Job: close the underside of a micro servo, back its circuit board and hold its lead. Production is 300,000 a year. Sizes are in millimetres from the middle of the base, z up.

- Middle case above: rim 23.84×8.84 at z 2.4, walls 0.7 thick, a post filling 2.22 square at each corner, with a rounding of 0.3 where it meets the walls.
- Four 1.0 screws at (±10.85, ±3.35), driven from below. Their heads, 1.7 across and 0.6 high, must not stand proud of the base.
- Board: 16×6.8, corners rounded 0.5, centred at x −0.3, from z 1.7 to 2.5. It is pressed down from above near x −7 and, by the potentiometer, 6 square, that is soldered onto it, at x 6.7.
- Lead: three 0.9 wires side by side, leaving through the end wall at x −12, just under the rim. A tug must not reach the solder joints.
- Outdoor use, drops of 1 m.

A shallow tray with 0.7 mm walls does the job, moulded in PA6 for its toughness in a drop. Four ledges rise to z 1.7, under the places where the board is pressed down, so the board cannot flex away.

The corner recesses are 0.7 mm deep and sink the screw heads by 0.1 mm. Plinths inside keep a full 0.7 mm of plastic above them.

The notch for the lead is 2.9 mm wide and 0.7 mm high. Closed by the rim above, it squeezes the 0.9 mm wires by about a fifth; its grip is to be tested. If the lead slips, its joints are pulled, but the board moves only 0.12 mm before its rounded corners meet two lugs on the side walls. These lugs and a second pair at the other end reach 0.7 mm up into the middle case and locate the cover, with 0.1 mm of play to the walls. Above z 2.4 their outer upright edges are rounded by 0.2 mm, which leaves 0.1 mm at the rounding between post and wall too. Sharp corners would come within 0.02 mm of it, too little for moulded nylon, and the cover might jam.

The model, in build123d:

```python
"""Bottom cover."""

from math import radians, tan
from build123d import *

length, width = 24, 9
seam_low = 2.4
seam_high = 11.5
corner_r = 0.5
edge_r = 0.3
small_r = 0.15
draft_angle = 0.5
wall = 0.7
inner_r = 0.2
post_r = 0.9
spigot_play = 0.1
lead_in, small_lead_in = 0.3, 0.1
seam_inset = (seam_high - seam_low) * tan(radians(draft_angle))
head_d = 1.7
screw_inset, recess_size, recess_depth = 1.15, 2.15, 0.7
clear_d = 1.15
screw_x, screw_y = length / 2 - screw_inset, width / 2 - screw_inset
post_x = screw_x - screw_inset
output_x = 6.7
well_z = 5.0
floor_z = well_z + wall
pot_z = floor_z - wall
pot_height = 2.5
board_thick = 0.8
board_z = pot_z - pot_height - board_thick
seat_length, seat_y, lug_y = 1.2, 2.9, 3.05
near_seat_x, corner_seat_x = -7.0, post_x - spigot_play - seat_length / 2
notch_width = 2.9
notch_height = 0.7
TOP = (Align.CENTER, Align.CENTER, Align.MAX)


def level(z):
    return Plane.XY.offset(z)


def screw_places(z=0):
    return [(sx * screw_x, sy * screw_y, z) for sx in (-1, 1) for sy in (-1, 1)]


def case_outline(inset=0.0):
    with BuildSketch(mode=Mode.PRIVATE) as outline:
        RectangleRounded(length - 2 * inset, width - 2 * inset, corner_r)
    return outline.sketch


def room_outline(inset=0.0, x_from=-length, x_to=length):
    """The inside of the case between two stations, with a screw post in each corner."""
    with BuildSketch(mode=Mode.PRIVATE) as outline:
        Rectangle(length - 2 * (wall + inset), width - 2 * (wall + inset))
        with GridLocations(length, width, 2, 2):
            RectangleRounded(4 * screw_inset, 4 * screw_inset, post_r, mode=Mode.SUBTRACT)
        with Locations(((x_from + x_to) / 2, 0)):
            Rectangle(x_to - x_from, width, mode=Mode.INTERSECT)
        fillet([v for v in outline.vertices() if all(e.geom_type == GeomType.LINE for e in outline.edges() if e.distance_to(v) < 1e-6)], edge_r)
    return outline.sketch


def drafted(outline, z_from, z_to, end_r=0.0):
    """A prism of that outline, whose sides lean in from z_from on; end_r rounds the edges at z_to."""
    way = (0, 0, 1 if z_to > z_from else -1)
    with BuildPart(mode=Mode.PRIVATE) as prism:
        extrude(level(z_from) * outline, abs(z_to - z_from), dir=way)
        draft([f for f in prism.faces() if abs(f.normal_at().Z) < 0.5], Plane((0, 0, z_from), z_dir=way), draft_angle)
        if end_r:
            fillet(prism.faces().sort_by(Axis((0, 0, 0), way))[-1].edges(), end_r)
    return prism.part


def bore(d, z_mouth, z_end, mouth=small_lead_in):
    """The room of a round hole along z, with a lead-in at its mouth."""
    way = 1 if z_end > z_mouth else -1
    with BuildPart(mode=Mode.PRIVATE) as hole:
        with BuildSketch(Plane.XZ):
            Polygon((0, z_mouth), (d / 2 + mouth, z_mouth), (d / 2, z_mouth + way * mouth), (d / 2, z_end), (0, z_end), align=None)
        revolve(axis=Axis.Z)
    return hole.part


def lug_pair(y_from, z_top, size):
    """Two lugs on the side walls of the bottom cover, which reach up into the middle case."""
    inner_y = width / 2 - seam_inset - wall
    spigot_y, root_y = inner_y - spigot_play, inner_y + wall / 2
    with BuildPart(mode=Mode.PRIVATE) as lugs:
        with BuildSketch(Plane.YZ):
            Polygon((y_from, wall), (root_y, wall), (root_y, seam_low), (spigot_y, seam_low), (spigot_y, z_top - lead_in), (spigot_y - small_lead_in, z_top), (y_from, z_top), align=None)
            mirror(about=Plane.YZ)
        extrude(amount=size / 2, both=True)
        # above the seam their outer upright edges are rounded, to keep the play at the rounding between post and wall
        with BuildSketch(level(seam_low)):
            Rectangle(2 * size, width)
            RectangleRounded(size, 2 * spigot_y, edge_r - spigot_play, mode=Mode.SUBTRACT)
        extrude(amount=z_top - seam_low, mode=Mode.SUBTRACT)
    return lugs.part


with BuildPart() as cover:
    add(drafted(case_outline(seam_inset), seam_low, 0, small_r))
    add(drafted(room_outline(seam_inset), seam_low, wall, inner_r), mode=Mode.SUBTRACT)
    # lugs that locate it between the screw posts; one pair takes a pull on the lead from the board's end
    with Locations((corner_seat_x, 0), (-corner_seat_x, 0)):
        add(lug_pair(lug_y, seam_low + wall, seat_length))
    # ledges that back the board, at its far end and under the potentiometer
    with BuildSketch(level(wall)), Locations((near_seat_x, 0), (output_x, 0)), GridLocations(0, 2 * seat_y + wall + edge_r, 1, 2):
        Rectangle(seat_length, wall + edge_r)
    extrude(amount=board_z - wall)
    # plinths keep a full wall round the corner recesses
    with BuildSketch(level(wall)):
        with GridLocations(length, width, 2, 2):
            RectangleRounded(2 * (recess_size + wall), 2 * (recess_size + wall), head_d / 2 + wall)
        Rectangle(length - wall, width - wall, mode=Mode.INTERSECT)
    extrude(amount=recess_depth)
    # webs that tie the corner lugs to the screw posts
    with BuildSketch(level(wall)), GridLocations(2 * post_x, 2 * lug_y + wall + edge_r, 2, 2):
        Rectangle(seat_length, wall + edge_r)
    extrude(amount=seam_low - wall)
    # corner recesses for the screw heads
    with BuildSketch(), GridLocations(length, width, 2, 2):
        RectangleRounded(2 * recess_size, 2 * recess_size, head_d / 2)
    extrude(amount=recess_depth, mode=Mode.SUBTRACT)
    with Locations(screw_places()):
        add(bore(clear_d, recess_depth, seam_low, small_lead_in / 2), mode=Mode.SUBTRACT)
    # notch that squeezes the lead by a fifth against the rim of the middle case
    with Locations((-length / 2, 0, seam_low)):
        Box(3 * wall, notch_width, notch_height, align=TOP, mode=Mode.SUBTRACT)

result = cover.part
```
